Closes the underside of a scanner's lid above the sample bed and carries the light seal. x and y from the bed's middle, z up from the lid's underside, mm.

- The bed's raised rim is 340 x 346 outside, corner radius 16, and 6 wide. With the lid shut its top reaches z 3.
- Seal: a soft foam ring, 11 wide and 6 thick, centred on the rim and squeezed by a quarter (30 N in all).
- The glass lies at z −13.2. Samples up to 20 tall need at least 3 spare above them.
- The lid's cavity runs from x −232 to 248 and from y −220 to 189; a rear extension, x −173 to 189, runs back to y 247, but the liner must end by y 241 to clear the deck as the lid swings.
- A raised kerb round the hinges needs x −144 to 160 free behind y 220.
- M4 inserts face down at z 4: x −222 and 238, y −69 and 119; x −160 and 176, y 198.
- Overhead run two beams at z 20.5 and, at x −122 and 138, gas springs down to z 11.4 at y 180, which rise toward the front by 0.19 per mm.
- Dark and non-reflecting; 250 a year.

The shape is a broad shallow tray with a groove and a recess, all open downward, so it casts in a soft tool without undercuts. Polyurethane with black paint does it, mostly at 4 mm thick.

The groove follows the rim, 12 mm wide for the 11 mm foam and 7.5 mm deep. The foam's lower face then hangs at z 1.5, and the rim at z 3 squeezes it by 1.5 mm, a quarter of its 6 mm. The rim also enters the groove by 3 mm, so light has no straight way in even where the foam is weak.

Over the bed a recess of 310 x 316 mm rises 11 mm, which gives 24.2 mm above the glass. Its sides lean 15° and help it leave the tool. The highest point is z 15, below the beams. Left square, the groove's rear edge, z 11.5 at y 180, overlaps the gas springs by 0.1 mm. So it has a 3 mm chamfer: the full height begins only at y 177, where the springs are almost 0.6 mm higher, and clears them by just over 0.4 mm. The wall at the groove's corner is still 3.5 mm thick.

At the back the sheet is cut away round the kerb. Six countersunk M4 screws hold it from below.

The model, in FreeCAD:

```python
"""Lid liner, drawn where it stands in the scanner: the bed's middle is at x 123, y 299, and the lid's underside at z 376."""

import math
import FreeCAD as App
import Part
from FreeCAD import Vector

UP = Vector(0, 0, 1)
CLEAR = {2: 2.4, 3: 3.4, 4: 4.5, 5: 5.5, 8: 9}  # metric threads' clearance holes
SINK = 2.24  # countersunk head over thread diameter, ISO 10642


def grid(xs, ys, z=0):
    return [Vector(x, y, z) for x in xs for y in ys]


def about(middle, half):
    return middle - half, middle + half


def row(middle, pitch, count):
    return [middle + pitch * (k - (count - 1) / 2) for k in range(count)]


HALF = 375
DECK = 375
WALL = 5
GAP = 0.5
HOOD_X = -115
GRIP_Y = (-12, 79)
BED_X, BED_Y = 123, 299
RIM = (340, 346)
RIM_R = 16
RIM_W = 6
LID_X, LID_Z, LID_BACK, LID_WALL = (HOOD_X + 2, HALF), DECK + 1, 492, 4
LID_MID = sum(LID_X) / 2
TONGUE_X = about(LID_MID, 185)
LINER_BACK = 540
PIVOT_Y = 533
GROOVE_W, GROOVE_DEPTH, RECESS_DEPTH, RECESS_SLOPE = 12, 7.5, 11, 15
GROOVE_CHAMFER = 3  # on the groove's rear edge, which passes under the gas springs
RECESS, RECESS_R = (310, 316), 12
LINER_SCREWS = grid(about(LID_MID, 230), (230, 418), LID_Z) + grid(about(LID_MID, 168), (497,), LID_Z)
HINGES = row(LID_MID, 80, 4)
HINGE_L = 50
HINGE_X = HINGES[-1] - LID_MID
STIFF_FRONT = 395
LUG_Y = -7
KERB_HALF = HINGE_X + HINGE_L / 2 + WALL
KERB_Y = PIVOT_Y + LUG_Y - WALL


def panel(xs, ys):
    """A plate of the lid's thickness between the given edges."""
    return Part.makeBox(xs[1] - xs[0], ys[1] - ys[0], LID_WALL, Vector(xs[0], ys[0], LID_Z))


def rounded(width, length, radius, z=LID_Z):
    """The outline of a rounded rectangle about the bed's middle."""
    x, y = width / 2 - radius, length / 2 - radius
    corners = [(x, y, 0), (-x, y, 90), (-x, -y, 180), (x, -y, 270)]
    arcs = [Part.makeCircle(radius, Vector(BED_X + cx, BED_Y + cy, z), UP, a, a + 90) for cx, cy, a in corners]
    edges = []
    for arc, following in zip(arcs, arcs[1:] + arcs[:1]):
        start, end = arc.valueAt(arc.LastParameter), following.valueAt(following.FirstParameter)
        edges += [arc, Part.makeLine(start, end)]
    return Part.Wire(edges)


def block(outline, height):
    return Part.Face(outline).extrude(UP * height)


def tapered(width, length, radius, height):
    """A rounded block whose sides lean inwards by the recess's slope."""
    lean = height * math.tan(math.radians(RECESS_SLOPE))
    bottom = rounded(width, length, radius)
    top = rounded(width - 2 * lean, length - 2 * lean, radius - lean, LID_Z + height)
    return Part.makeLoft([bottom, top], True, True)


def rim_edge(out):
    """The outline that lies so far outside the bed's rim."""
    return rounded(RIM[0] + 2 * out, RIM[1] + 2 * out, RIM_R + out)


def rim_band(outer, inner, height):
    return block(rim_edge(outer), height).cut(block(rim_edge(inner), height))


inset = LID_WALL + GAP
liner = panel((LID_X[0] + inset, LID_X[1] - inset), (GRIP_Y[1] + GAP, LID_BACK - inset))
liner = liner.fuse(panel((TONGUE_X[0] + inset, TONGUE_X[1] - inset), (STIFF_FRONT, LINER_BACK)))
liner = liner.cut(panel(about(LID_MID, KERB_HALF + 2), (KERB_Y - 2, LINER_BACK))).removeSplitter()
liner = liner.fuse(block(rim_edge((GROOVE_W - RIM_W) / 2 + LID_WALL), GROOVE_DEPTH + LID_WALL)).removeSplitter()
liner = liner.fuse(
    tapered(RECESS[0] + 2 * LID_WALL, RECESS[1] + 2 * LID_WALL, RECESS_R + LID_WALL, RECESS_DEPTH + LID_WALL)
).removeSplitter()
liner = liner.cut(tapered(*RECESS, RECESS_R, RECESS_DEPTH))
liner = liner.cut(rim_band(*about(-RIM_W / 2, -GROOVE_W / 2), GROOVE_DEPTH))

# The chamfer's wedge stands out past the edge on both sides
rear, top = BED_Y + RIM[1] / 2 + (GROOVE_W - RIM_W) / 2 + LID_WALL, LID_Z + GROOVE_DEPTH + LID_WALL
low, high = (rear + GROOVE_CHAMFER, top - 2 * GROOVE_CHAMFER), (rear - 2 * GROOVE_CHAMFER, top + GROOVE_CHAMFER)
wedge = Part.makePolygon([Vector(LID_X[0], y, z) for y, z in (low, (low[0], high[1]), high, low)])
liner = liner.cut(Part.Face(wedge).extrude(Vector(LID_X[1] - LID_X[0], 0, 0)))

d, sink = CLEAR[4], 4 * SINK
for mouth in LINER_SCREWS:
    liner = liner.cut(Part.makeCylinder(d / 2, LID_WALL, mouth, UP))
    liner = liner.cut(Part.makeCone(sink / 2, d / 2, (sink - d) / 2, mouth, UP))

result = liner.removeSplitter()
Part.show(result)
```
